Inside a pump's rubber diaphragm, a flat disc 91 mm across and 2 mm thick with a 31.6 mm bore, lies a reinforcement that has to carry 2 bar while the middle moves 3 mm each way from flat at 1,400 rpm. Measured from the centre, the inner clamp has a 31.9 mm spigot and grips out to 20.3 mm radius, the outer clamp grips from 37 to 41 mm radius, and four M5 screws pass at the corners of a 60 mm square. The rubber is compression moulded round the reinforcement and must close over its outer rim between the screws; 6,000 are needed a year.

The layer must be strong in tension yet bend freely, so it is a woven nylon fabric, 0.3 mm thick. In the middle of the disc's thickness it leaves (2 − 0.3) / 2 = 0.85 mm of rubber on each face. I estimate a pull of 7 N/mm at 2 bar, still to be tested.

Both clamps have to hold the fabric as well as the rubber. It is 88 mm across, which takes it 3 mm past the outer clamp and leaves 1.5 mm of rubber round the rim between the screws. Its bore is 31.6 mm like the disc's, tight on the spigot, so the whole inner clamp grips it.

The screws stand at 42.4 mm radius. A 5.5 mm round hole there would break through the 44 mm edge, so each screw gets a round-ended notch, open outward. The notches reach in to 39.7 mm and leave 2.7 mm of clamped ring. A steel-rule die cuts this flat outline in one stroke.

CAD program (build123d, mm):

```python
"""Diaphragm ply. Woven nylon; it carries the pressure, with about 7 N/mm at 2 bar."""

import math
from build123d import *

CUT = Mode.SUBTRACT
DIAPHRAGM_R = 45.5
PLY_T = 0.3
SPIGOT_D = 32
HEAD_SCREWS = 60
radius = DIAPHRAGM_R - 1.5
thickness = PLY_T

with BuildPart() as layer:
    with BuildSketch():
        Circle(radius)
        Circle(SPIGOT_D / 2 - 0.2, mode=CUT)  # tight on the retainer's spigot
        with PolarLocations(HEAD_SCREWS / math.sqrt(2) + 3, 4, 45):  # notches for the head screws
            SlotCenterToCenter(6, 5.5, mode=CUT)
    extrude(amount=thickness / 2, both=True)

result = layer.part
```
